Warm, damp air leaves a drone's fuel cell through two fans in its right flank. The part covers that flank, leads the air out and keeps fingers and most rain away.

Datum: the fan axes' height, midway between them; x is measured from the drone's middle plane.

- Fans: 80 mm square, axes at ±50 mm along the flank, faces at x = 262.
- The housing's wall is curved in both directions. Its outside lies at about x = 290 by the fans and falls away toward the nose and below. It has an 81 mm hole at each fan.
- The part sits on the outside of that wall.
- Air must not leak back into the housing. Each fan is rated at 200 m³/h.
- Outdoors, -5 to 40 °C.
- One for each drone, 100 a year.

Ducts, louvres and a doubly curved skin in one piece would need a costly mould with slides. At 100 a year I sinter it in nylon, which needs none.

The skin is 1.7 mm thick, 215 x 150 mm, and follows the housing's wall with 0.1 mm left for glue. At each fan a ring of 75 mm bore and 2.3 mm wall reaches inward through the 81 mm hole, with 0.7 mm to spare all round. It stops 1 mm short of the fan's face, so the fan can't rattle on it. Left open, this gap is 236 mm² or 5% of the outlet, and some damp air leaks back through it. So a self-adhesive ring of soft closed-cell foam, 75 mm inside, 80 mm outside and 2 mm thick, goes on the inner end of each ring, and the fan's face squeezes it to 1 mm. The fan's own opening is 76.4 mm across: a wall of 1.3 mm presses the foam on only 0.6 mm of the fan's face, one of 2.3 mm on 1.6 mm. The panel must be held down until its glue has set. At the full 200 m³/h the air passes the ring at 12.6 m/s and leaves between the slats at 16 m/s.

Nine slats, 1.2 mm thick and 7.5 mm apart, cross the two outlets. They slope down 20° toward the outside, so drops run outward. They start 6 mm inside the ring's inner end, and thus 7 mm from the fan's face.

Fingers set the spacing. Five slats, 12 mm apart, leave slots of 10 mm, and under the lowest slat of the outlet nearer the nose about 13 mm is open, with the fan's blades less than 30 mm behind. At 7.5 mm apart the slots are 5.8 mm wide. The nine slats sit 1.5 mm lower than the middle of the outlets, so that under the lowest one, too, less than 6 mm is open. Another slat below it would dam the ring's floor, and water would run back to the fan.

CAD program (FreeCAD, mm):

```python
"""Right side panel.

Drawn in the drone's coordinates: x to the right from the middle plane, y toward the nose, z up. The brief's datum lies at y = 48, z = 597.
The tub is the part of the housing whose wall the panel covers; the lid closes it above. Together they are the pack.
"""

import math
import FreeCAD as App
import Part
from FreeCAD import Vector

BOND = 0.1  # glue line
PACK_FLOOR = 490
PACK_TOP = 765
SHELL_DRAFT = 2.7
LOBE = 8
PANEL = 1.7
PACK_ROWS = [(0, -192, 748, 14, 16, 0, -158, 22), (55, -191, 736, 14, 16, 42, -158, 24), (105, -189, 708, 16, 20, 78, -153, 30), (150, -183, 689, 24, 32, 94, -140, 38),
             (195, -166, 683, 36, 46, 99, -118, 46), (235, -136, 681, 46, 58, 100, -90, 54), (266, -95, 680, 52, 66, 100, -58, 58), (287, -40, 679, 55, 70, 100, -18, 60),
             (295, 25, 678, 56, 70, 100, 26, 60), (290, 92, 677, 56, 70, 100, 72, 60), (272, 156, 674, 58, 74, 100, 118, 58), (240, 215, 670, 64, 86, 99, 160, 55),
             (195, 265, 665, 74, 104, 92, 194, 52), (140, 301, 660, 84, 122, 72, 215, 48), (72, 326, 656, 90, 132, 38, 224, 45), (0, 334, 655, 92, 135, 0, 226, 45)]
FAN_Y, FAN_Z, OUTLET_D, SIDE_PANEL = (-2, 98), 597, 75, (215, 150)
FAN_X = 224
FAN = (80, 38, 71.5)


def sin(a):
    return math.sin(math.radians(a))


def cos(a):
    return math.cos(math.radians(a))


def tan(a):
    return math.tan(math.radians(a))


def loop(points):
    """A smooth closed curve through points."""
    curve = Part.BSplineCurve()
    curve.interpolate(Points=points, PeriodicFlag=True, Parameters=[float(i) for i in range(len(points) + 1)])
    return Part.Wire([curve.toShape()])


PACK_RING = PACK_ROWS + [(-x, y, z, a, b, -u, v, w) for x, y, z, a, b, u, v, w in PACK_ROWS[-2:0:-1]]


def ease(value, start, end):
    t = min(max((value - start) / (end - start), 0), 1)
    return t * t * (3 - 2 * t)


def inward(k):
    before, after = PACK_RING[k - 1], PACK_RING[(k + 1) % len(PACK_RING)]
    return Vector(before[1] - after[1], after[0] - before[0], 0).normalize()


def tub_point(k, s):
    """The tub's skin under seam point k: s runs down the wall (0 to 1), round the corner (to 2) and in to the flat floor (to 3)."""
    x, y, z, wide, high, u, v, _ = PACK_RING[k]
    floor = lambda p: PACK_FLOOR - LOBE * ease(abs(p.x), 100, 165) * ease(p.y, -175, -105) * ease(p.y, 235, 170)
    seam = Vector(x, y, z)
    foot = seam + inward(k) * (wide + (z - PACK_FLOOR - high) * tan(SHELL_DRAFT))
    foot = Vector(foot.x, foot.y, floor(foot))
    if s > 2:
        p = foot + (Vector(u, v, 0) - foot) * (s - 2)
        return Vector(p.x, p.y, floor(p))
    turn = SHELL_DRAFT * high / wide
    turn += (90 - turn) * max(s - 1, 0)
    corner = foot - inward(k) * (wide * cos(turn)) + Vector(0, 0, high * (1 - sin(turn)))
    return seam + (corner - seam) * min(s, 1)


SHELL_BANDS = [(0, 1), (1, 1.2, 1.4, 1.6, 1.8, 2), (2, 2.25, 2.5, 2.75, 3)]


def shell_points(s, inset):
    """One ring of the tub's skin, moved into the pack by inset."""
    last, count, ring = SHELL_BANDS[-1][-1], len(PACK_RING), []
    for k in range(count):
        down = tub_point(k, min(s + 0.01, last)) - tub_point(k, max(s - 0.01, 0))
        along = tub_point((k + 1) % count, s) - tub_point(k - 1, s)
        normal = Vector(0, 0, 1) if s == last else along.cross(down).normalize()
        ring.append(tub_point(k, s) + normal * inset)
    return ring


def loft_faces(wires):
    return Part.makeLoft(wires, False, False, False, 8).Faces


def shell_faces(inset):
    bands = [[loop(shell_points(s, inset)) for s in band] for band in SHELL_BANDS]
    return [face for band in bands for face in loft_faces(band)] + [Part.Face(bands[-1][-1])]


def sewn_solid(faces):
    skin = Part.makeCompound(faces)
    skin.sewShape()
    solid = Part.Solid(skin.Shells[0])
    if not solid.isValid():
        solid.fix(1e-7, 1e-7, 1e-7)
    return solid


def shell_skin(outer, inner):
    """The layer of the tub between two insets."""
    rim = loft_faces([loop(shell_points(0, inset)) for inset in (outer, inner)])
    return sewn_solid(shell_faces(outer) + rim + shell_faces(inner))


def shell_plug(inset, end):
    """The tub filled solid, and carried on with its draft to the height end."""
    seam = shell_points(0, inset)
    brim = loop([Vector(p.x, p.y, end) - inward(k) * (abs(end - p.z) * tan(SHELL_DRAFT + 0.5)) for k, p in enumerate(seam)])
    return sewn_solid(shell_faces(inset) + loft_faces([loop(seam), brim]) + [Part.Face(brim)])


def fan_cylinders(radius, x, length):
    """A cylinder along x on each fan's axis."""
    return Part.makeCompound([Part.makeCylinder(radius, length, Vector(x, y, FAN_Z), Vector(1, 0, 0)) for y in FAN_Y])


def make_right_side_panel():
    start = FAN_X + FAN[1] + 1  # a foam ring on each outlet's inner end fills this 1 mm
    middle = sum(FAN_Y) / 2
    width, height = SIDE_PANEL

    outlets = fan_cylinders(OUTLET_D / 2 + 2.3, start, 50)  # wide enough to press the foam on the fan's face
    outlets = outlets.cut(fan_cylinders(OUTLET_D / 2, start, 50))
    outlets = outlets.common(shell_plug(-PANEL / 2, PACK_TOP))

    slats = []
    for k in range(-4, 5):  # under 6 mm open keeps fingers out; the outlet drains under the lowest slat
        slat = Part.makeBox(60, width, 1.2, Vector(-30, -width / 2, -0.6))
        slat.rotate(Vector(0, 0, 0), Vector(0, 1, 0), 20)
        slat.translate(Vector(285, middle, FAN_Z - 1.5 + 7.5 * k))
        slats.append(slat)
    louvres = fan_cylinders(OUTLET_D / 2 + 0.6, start + 6, 50).common(Part.makeCompound(slats))
    louvres = louvres.common(shell_plug(-PANEL / 4, PACK_TOP))

    panel = Part.makeBox(110, width, height, Vector(200, middle - width / 2, FAN_Z - 4 - height / 2))
    panel = panel.makeFillet(4, [e for e in panel.Edges if abs(e.Length - 110) < 1e-6])
    panel = panel.cut(fan_cylinders(OUTLET_D / 2 + 0.3, 200, 110))
    panel = panel.common(shell_skin(-PANEL - BOND, -BOND))
    panel = panel.fuse(outlets).removeSplitter()
    return panel.fuse(louvres).removeSplitter()


result = make_right_side_panel()
Part.show(result)
```
